- Joins the chamber of a benchtop vacuum oven to the vacuum valve at its front. Pressure inside falls to 0.013 mbar.
- Datum: the tube stop in the chamber's fitting, which faces up. The valve's tube stop faces down, 86.8 mm forward, 40 mm to the right and 121.5 mm up.
- Both ends are compression fittings for 3/8 in (9.53 mm) tube, with sockets 16 mm deep. The valve's own passage is 5.5 mm.
- Insulation reaches 68 mm up, with a 12 mm slit for the tube that is open to the front. From 41 mm forward, a sheet floor lies 76.7 mm up.
- The chamber wall nears 300 °C and the valve stays cool. Heating lifts the chamber's fitting by about 1.6 mm and moves it about 0.9 mm forward.
- The inside must be free of grease.
- 300 a year.

Both fittings point along the vertical, so the tube goes up, across and up again, with two bends. It is 304 tube, cut, bent and degreased: bare steel that stands the hot end and needs no coating.

The level run lies 83.5 mm up, where there is little choice. Its underside clears the sheet floor by 2 mm, and the second bend, of 19 mm radius, ends 3 mm short of the valve's nut. That leaves 19 mm of straight tube, of which 16 mm enters the socket. The run heads diagonally for the valve, which saves a third bend.

A 0.9 mm wall leaves a bore of 9.53 − 1.8 = 7.7 mm, so the valve's 5.5 mm passage stays the narrowest place.

There is no loop to take up the chamber's 1.6 mm rise and 0.9 mm forward growth. The uprights and the run must bend instead. Between rigid ends the rise alone would stress them to over 300 MPa, against a yield of about 205 MPa for annealed 304, and the forward growth more than doubles that. Beyond twice the yield the tube yields anew at every heating and cooling unless the valve's mounting gives, and heating cycles have to show that the joints stay tight. If they don't, the level run must make a detour of 80 mm to the left, where there is room: at 287 mm instead of 96 mm it bends far more easily.

The model, in OpenSCAD:

```openscad
// Vacuum tube.

$fn = 96;

AXIS_Z = 352;
SKIN = 1.2;
NOSE = 68;
BORE = 305;
WALL = 6;
SHELL = BORE + 2 * WALL;
LARGE = 9.53;
TUBE_WALL = 0.9;
TUBE_R = 19;
SOCKET = 16;
VALVE_Y = -70;
VALVE_Z = 651;
TAP_X = 40;
TAP_Y = -30;
RUN_Z = 601;
BRANCH_AT = 20;
BRANCH_L = 28;
SEAT_AT = 7;
PANEL_X = SKIN - NOSE;
TAP_Z = AXIS_Z + SHELL / 2 + SEAT_AT;
d = LARGE;
eps = 0.01;

// The tube rises from the tap, runs level to the valve and rises again.
across = [PANEL_X + BRANCH_AT - TAP_X, VALVE_Y - TAP_Y];
run = norm(across);
rise = RUN_Z - TAP_Z;
top = VALVE_Z - BRANCH_L + SOCKET - TAP_Z;

// A quarter bend in the XZ plane, from angle a to a + 90.
module bend(r, a) {
    rotate([90, 0, 0])
        rotate([0, 0, a])
            rotate_extrude(angle = 90)
                translate([TUBE_R, 0])
                    circle(r);
}

// A solid rod along the tube's path, longer by over at both ends.
module rod(r, over = 0) {
    translate([0, 0, -over])
        cylinder(r = r, h = rise - TUBE_R + over + eps);
    translate([TUBE_R, 0, rise - TUBE_R])
        bend(r, 90);
    translate([TUBE_R - eps, 0, rise])
        rotate([0, 90, 0])
            cylinder(r = r, h = run - 2 * TUBE_R + 2 * eps);
    translate([run - TUBE_R, 0, rise + TUBE_R])
        bend(r, 270);
    translate([run, 0, rise + TUBE_R - eps])
        cylinder(r = r, h = top - rise - TUBE_R + eps + over);
}

rotate([0, 0, atan2(across[1], across[0])])
    difference() {
        rod(d / 2);
        rod(d / 2 - TUBE_WALL, over = 1);
    }
```
